The frame of a three-jaw pneumatic gripper for dry cells is 80 mm across, from z 4.5 to z 49 over the robot's face; 1,500 a year. A 55.7 mm piston rises 10 mm from z 3 at 8 bar until its recess, 23 mm wide, stops at z 18.5; its 14 mm stem lifts three lobes, 11.95 wide, 17.5 long and 13 high, from z 25.3, and these drive jaws at 0, 120, 240° (foot 22.6 × 8.46 from z 33.52, neck 11.96) 4 mm outward. Closed on a part at 8 bar, each jaw takes 670 N on 80 mm fingers. It takes M8 bolts from below or M6 from above at radius 35 (60, 180, 300°), six M4 cover screws on 69 mm, a gasket, two 4 mm pins, a 29.8 mm centre cover at z 48.5, 8 mm accessory pins on 39 mm, M5 switches at radius 35 under two jaws, M5 air fittings at 240°, two direct air ports in the bottom cover (32.2 mm out, 6 mm to either side of the 240° line) and a name plate.

Bore, slots and stem guide all have to run true to each other, so one piece of 7075-T6 holds them. It is turned, milled from both ends and the sides, honed, and hard anodised for wear. The sizes of guides and seats hold after anodising, so they are cut wider by the coat.

The bore is 56 mm, which leaves 3 mm to the M8 threads. A 22 mm collar hangs from its roof. It guides the stem, holds the seal and stops the piston at z 18.5.

The T-slots are 23.4 × 8.5 mm under lips 7 mm thick, with R1 roots because the jaws pry there. Below each slot the 12 mm neck width goes on down to z 25 and guides the lobes when they are low. That leaves a 1.7 mm web over the cylinder. As a 12 mm strip held at both edges it sees 0.5 × 0.8 × (12 / 1.7)² = 20 N/mm² at 8 bar.

The bolt holes are drilled 6.8 mm to pass M6 screws from above, and tapped M8 from below.

The part in CadQuery (millimetres):

```python
"""Housing."""

import math
import cadquery as cq

BODY_D = 80
BODY_R = BODY_D / 2
FACE_Z = 49                         # jaw face of the housing
JOINT_Z = 4.5                       # joint of housing and bottom cover
JAW_ANGLES = (0, 120, 240)
BOLT_ANGLES = (60, 180, 300)
SENSOR_ANGLES = (0, 120)
CLAMP_SIDES = (-1, 1)               # the two sensor clamps are mirror images
EDGE, BURR = 0.3, 0.2               # lead-ins and broken edges
DRILL_POINT = 140
TAP_DRILL = {2.5: 2.05, 3: 2.5, 4: 3.3, 5: 4.2, 6: 5, 8: 6.8}
BEVEL_X, BEVEL_ANGLE = 30, 30
BOLT_R = 35                         # robot side: 3 x M8 from below or M6 ISO 4762 from above, on PCD 70
BOLT_M, BOLT_THREAD = 8, 12
BOLT_POCKET_W, BOLT_SEAT_Z = 11.5, 31
STAR_R, STAR_D = 19.5, 8            # guide bores of the optional pressure star
STAR_DEPTH = 16
STAR_LOCK_M, STAR_LOCK_Z = 6, 43
PLATE_ANGLE, PLATE_Z = 30, 22
PLATE_L, PLATE_W, PLATE_SINK = 25.5, 9.5, 0.7
SENSOR_R, SENSOR_D = 35, 5.2        # takes a flush M5 inductive switch of 0.8 mm range
SENSOR_STOP, SENSOR_WINDOW_D = 0.35, 4.2            # the switch's rim stops on a ledge under the slot's floor
LEAD_GROOVE_W, LEAD_GROOVE_Z = 7.5, 17
CLAMP_Z, CLAMP_POCKET_W, CLAMP_SEAT_Y = 23.5, 5.5, 8
CLAMP_M = 4
HOLDER_OFFSET, HOLDER_Z, HOLDER_M = 12, 24, 4       # thread for a sensor holder, degrees from its jaw
HOLDER_THREAD, HOLDER_DEPTH = 5.5, 7.5
HOLDER_ANGLES = [angle - side * HOLDER_OFFSET for angle, side in zip(SENSOR_ANGLES, CLAMP_SIDES)]
SLOT_Z, SLOT_H = 33.5, 8.5
SLOT_W, NECK_W = 23.4, 12
LIP_Z = SLOT_Z + SLOT_H
LIP_CHAMFER = 0.7                   # clears the root of the jaw's neck
LIP_ROOT_R = 1
FLOOR_ROOT_R = 0.6                  # clears the lower chamfer of the jaw's foot
CHAMBER_Z, CHAMBER_D, CHAMBER_X = 25, 16.6, 24      # the necks go on down as the guides of the wedge's lobes
BORE_D, ROOF_Z = 56, 23.3
BORE_MOUTH_D, BORE_MOUTH_Z = 57, 6.8                # wider than the free piston ring, as far as port A's channel reaches
BORE_LEAD = 1.2                     # length of the cone from there to the bore
COLLAR_D, COLLAR_Z = 22, 18.5
STEM_D = 14
STEM_GROOVE_D = 16.9
STEM_GROOVE_W = 2.3
STEM_GROOVE_Z = 19.3
PORT_ANGLE, PORT_X, PORT_Y = 240, 32.2, 6           # risers from the direct ports
PORT_A_Z, PORT_B_Z = 12, 23
PORTS = ((-PORT_Y, PORT_A_Z), (PORT_Y, PORT_B_Z))
PORT_M, PORT_THREAD, PORT_DEPTH = 5, 5, 6.4         # M5 fittings, ISO 16030
PORT_FACE_X, PORT_FACE_D = 38.5, 9
AIR_D, FEED_DEPTH = 2.5, 12
CHANNEL_L, CHANNEL_W = 7, 3
SPIGOT_BORE = 52
GASKET_SINK = 1.15
GASKET_SEAT_D = 63.2
SEAT_PAD_R, SEAT_CORNER_R = 4.7, 3.2                # the wall passes inside bolt holes and lead grooves
EAR_SEAT_R = 5
BASE_SCREW_R, BASE_SCREW_ANGLES = 34.5, (30, 90, 150, 210, 270, 330)        # outside the gasket, metal on metal
BASE_SCREW_M = 4
BASE_THREAD, BASE_THREAD_DEPTH = 9, 11.5
DOWEL_ANGLES = (165, 345)
DOWEL_D = 4
DOWEL_DEPTH = 6.5
DOWEL_PRESS = 0.02
LID_D = 29.8
LID_SINK, LID_PLAY = 0.5, 0.5
LID_Z = FACE_Z - LID_SINK
LID_SCREW_R = 11
LID_SCREW_M = 3
TOPSIDE = "XY"                      # z along +z
OUTWARD = "YZ"                      # z along +x
UNDERSIDE = "YX"                    # z along -z


def around(angles, tool):
    """One tool, repeated at these angles about the gripper's axis."""
    return tool.newObject([shape.rotate((0, 0, 0), (0, 0, 1), angle) for angle in angles for shape in tool.vals()])


def drilled(plane, origin, d, depth):
    """A hole down from the origin of this plane."""
    return cq.Workplane(plane, origin=origin).circle(d / 2).extrude(-depth)


def tapped(plane, origin, m, thread, depth):
    return drilled(plane, origin, TAP_DRILL[m], depth).union(drilled(plane, origin, m, thread))


def countersunk(origin, d, head, depth):
    cone = cq.Solid.makeCone(head / 2, d / 2, (head - d) / 2, cq.Vector(*origin), cq.Vector(0, 0, -1))
    return drilled(TOPSIDE, origin, d, depth).union(cq.Workplane(obj=cone))


def open_slot(centre_r, width, z, height):
    """A round-ended slot that runs out through the rim."""
    return cq.Workplane("XY", origin=(centre_r + BODY_R / 2, 0, z)).slot2D(BODY_R + width, width).extrude(height)


def gasket_seat():
    """The gasket's seat: round the bore, inside every bolt hole and lead groove, and out round both risers."""
    joint = (0, 0, JOINT_Z)
    pad = cq.Workplane("XY", origin=(BOLT_R, 0, JOINT_Z)).circle(SEAT_PAD_R).extrude(GASKET_SINK)
    sensor_pad = cq.Workplane("XY", origin=(SENSOR_R, 0, JOINT_Z)).circle(SEAT_PAD_R).extrude(GASKET_SINK)
    ear = (
        cq.Workplane("XY", origin=(PORT_X / 2, 0, JOINT_Z))
        .rect(PORT_X + 2 * EAR_SEAT_R, 2 * (PORT_Y + EAR_SEAT_R))
        .extrude(GASKET_SINK)
        .edges("|Z").fillet(EAR_SEAT_R)
    )
    seat = (
        cq.Workplane("XY", origin=joint)
        .circle(GASKET_SEAT_D / 2)
        .extrude(GASKET_SINK)
        .cut(around(BOLT_ANGLES, pad))
        .cut(around(SENSOR_ANGLES, sensor_pad))
        .edges("|Z").fillet(SEAT_CORNER_R)
        .union(around([PORT_ANGLE], ear))
    )
    angle = math.radians(PORT_ANGLE)
    root = cq.Vector(SPIGOT_BORE / 2 * math.cos(angle), SPIGOT_BORE / 2 * math.sin(angle), JOINT_Z)
    return seat.edges("|Z").sort(lambda e: (e.Center() - root).Length)[:2].fillet(SEAT_CORNER_R)


# Round body: cylinder with its relieved mouth, collar, stem guide with its seal groove, seat of the centre cover
bore, stem, groove = BORE_D / 2, STEM_D / 2, STEM_GROOVE_D / 2
housing = (
    cq.Workplane("XZ")
    .polyline([
        (BORE_MOUTH_D / 2, JOINT_Z), (BODY_R, JOINT_Z), (BODY_R, FACE_Z - EDGE), (BODY_R - EDGE, FACE_Z),
        ((LID_D + LID_PLAY) / 2, FACE_Z), ((LID_D + LID_PLAY) / 2, LID_Z), (CHAMBER_D / 2, LID_Z),
        (CHAMBER_D / 2, CHAMBER_Z), (stem + EDGE, CHAMBER_Z), (stem, CHAMBER_Z - EDGE),
        (stem, STEM_GROOVE_Z + STEM_GROOVE_W), (groove, STEM_GROOVE_Z + STEM_GROOVE_W), (groove, STEM_GROOVE_Z),
        (stem, STEM_GROOVE_Z), (stem, COLLAR_Z + BURR), (stem + BURR, COLLAR_Z), (COLLAR_D / 2, COLLAR_Z),
        (COLLAR_D / 2, ROOF_Z), (bore, ROOF_Z), (bore, BORE_MOUTH_Z + BORE_LEAD), (BORE_MOUTH_D / 2, BORE_MOUTH_Z)])
    .close()
    .revolve(360, (0, 0, 0), (0, 1, 0))
    .cut(gasket_seat())
)

# Bevels and bolt pockets between the jaws
bevel = (
    cq.Workplane("XY")
    .box(BODY_D, BODY_D, BODY_R / 2, centered=(True, True, False))
    .rotate((0, 0, 0), (0, 1, 0), 90 - BEVEL_ANGLE)
    .translate((BEVEL_X, 0, FACE_Z))
)
bolt_depth = BOLT_SEAT_Z - JOINT_Z
housing = (
    housing
    .cut(around(BOLT_ANGLES, bevel))
    .cut(around(BOLT_ANGLES, open_slot(BOLT_R, BOLT_POCKET_W, BOLT_SEAT_Z, FACE_Z)))
    .cut(around(BOLT_ANGLES, tapped(UNDERSIDE, (BOLT_R, 0, JOINT_Z), BOLT_M, BOLT_THREAD, bolt_depth)))
    .cut(around(BOLT_ANGLES, countersunk(
        (BOLT_R, 0, BOLT_SEAT_Z), TAP_DRILL[BOLT_M], TAP_DRILL[BOLT_M] + 2 * EDGE, bolt_depth)))
)

# T-slots with round roots under the lips and at the floor; below them the lower guides of the wedge's lobes
tee = (
    cq.Workplane("YZ")
    .polyline([(0, SLOT_Z), (SLOT_W / 2, SLOT_Z), (SLOT_W / 2, LIP_Z), (NECK_W / 2 + LIP_CHAMFER, LIP_Z),
               (NECK_W / 2, LIP_Z + LIP_CHAMFER), (NECK_W / 2, FACE_Z), (0, FACE_Z)])
    .mirrorY()
    .extrude(BODY_R)
    .edges("|X and (<Y or >Y)").edges(">Z").fillet(LIP_ROOT_R)
    .edges("|X and (<Y or >Y)").edges("<Z").fillet(FLOOR_ROOT_R)
)
lobe = (
    cq.Workplane("XY", origin=((CHAMBER_X - NECK_W / 2) / 2, 0, CHAMBER_Z))
    .slot2D(CHAMBER_X + NECK_W / 2, NECK_W)
    .extrude(SLOT_Z - CHAMBER_Z)
)
housing = housing.cut(around(JAW_ANGLES, tee)).cut(around(JAW_ANGLES, lobe))

# Bores of the pressure star with their lock threads; threads of the centre cover
housing = (
    housing
    .cut(around(BOLT_ANGLES, countersunk((STAR_R, 0, FACE_Z), STAR_D, STAR_D + 2 * BURR, STAR_DEPTH)))
    .cut(around(BOLT_ANGLES, drilled(OUTWARD, (BOLT_R, 0, STAR_LOCK_Z), STAR_LOCK_M, BOLT_R - STAR_R)))
    .cut(around(BOLT_ANGLES, drilled(TOPSIDE, (LID_SCREW_R, 0, LID_Z), LID_SCREW_M, LID_Z - LIP_Z)))
)

# Sensor bores with their stops and lead grooves, clamp pockets and holder threads
stop_z = SLOT_Z - SENSOR_STOP
housing = (
    housing
    .cut(around(SENSOR_ANGLES, open_slot(SENSOR_R, LEAD_GROOVE_W, 0, LEAD_GROOVE_Z)))
    .cut(around(SENSOR_ANGLES, drilled(TOPSIDE, (SENSOR_R, 0, SLOT_Z), SENSOR_WINDOW_D, SENSOR_STOP)))
    .cut(around(SENSOR_ANGLES, drilled(TOPSIDE, (SENSOR_R, 0, stop_z), SENSOR_D, stop_z - LEAD_GROOVE_Z)))
)
for angle, side in zip(SENSOR_ANGLES, CLAMP_SIDES):
    pocket = (
        cq.Workplane("XZ", origin=(SENSOR_R + BODY_R / 2, side * CLAMP_SEAT_Y, CLAMP_Z))
        .slot2D(BODY_R + CLAMP_POCKET_W, CLAMP_POCKET_W)
        .extrude(-side * BODY_R)
    )
    thread = (
        cq.Workplane("XZ", origin=(SENSOR_R, side * CLAMP_SEAT_Y, CLAMP_Z))
        .circle(CLAMP_M / 2)
        .extrude(side * CLAMP_SEAT_Y)
    )
    housing = housing.cut(around([angle], pocket)).cut(around([angle], thread))
housing = housing.cut(around(HOLDER_ANGLES, tapped(
    OUTWARD, (BODY_R, 0, HOLDER_Z), HOLDER_M, HOLDER_THREAD, HOLDER_DEPTH)))

# Recess of the name plate
plate = (
    cq.Workplane("YZ", origin=(BODY_R - PLATE_SINK, 0, PLATE_Z))
    .slot2D(PLATE_L, PLATE_W, 90)
    .extrude(2 * PLATE_SINK)
)
housing = housing.cut(around([PLATE_ANGLE], plate))

# Threads of the bottom cover and dowel holes
housing = (
    housing
    .cut(around(BASE_SCREW_ANGLES, tapped(
        UNDERSIDE, (BASE_SCREW_R, 0, JOINT_Z), BASE_SCREW_M, BASE_THREAD, BASE_THREAD_DEPTH)))
    .cut(around(DOWEL_ANGLES, drilled(UNDERSIDE, (BOLT_R, 0, JOINT_Z), DOWEL_D - DOWEL_PRESS, DOWEL_DEPTH)))
)

# Air: each side port meets its riser; A enters the bore's mouth by a channel, B by a drilling at the roof
for y, z in PORTS:
    port_face = (
        cq.Workplane("YZ", origin=(PORT_FACE_X, y, z))
        .circle(PORT_FACE_D / 2)
        .extrude(BODY_R - PORT_FACE_X)
    )
    housing = (
        housing
        .cut(around([PORT_ANGLE], port_face))
        .cut(around([PORT_ANGLE], tapped(OUTWARD, (PORT_FACE_X, y, z), PORT_M, PORT_THREAD, PORT_DEPTH)))
        .cut(around([PORT_ANGLE], drilled(TOPSIDE, (PORT_X, y, z), AIR_D, z - JOINT_Z)))
    )
channel = (
    cq.Workplane("XY", origin=(PORT_X - CHANNEL_L / 2, -PORT_Y, JOINT_Z))
    .slot2D(CHANNEL_L + CHANNEL_W, CHANNEL_W)
    .extrude(BORE_MOUTH_Z - JOINT_Z)
)
feed = drilled(OUTWARD, (PORT_FACE_X, PORT_Y, PORT_B_Z), AIR_D, FEED_DEPTH)
drill_point = cq.Workplane(obj=cq.Solid.makeCone(
    AIR_D / 2, 0, AIR_D / 2 / math.tan(math.radians(DRILL_POINT / 2)),
    cq.Vector(PORT_FACE_X - FEED_DEPTH, PORT_Y, PORT_B_Z), cq.Vector(-1, 0, 0)))
housing = (
    housing
    .cut(around([PORT_ANGLE], channel))
    .cut(around([PORT_ANGLE], feed))
    .cut(around([PORT_ANGLE], drill_point))
)

result = housing
```
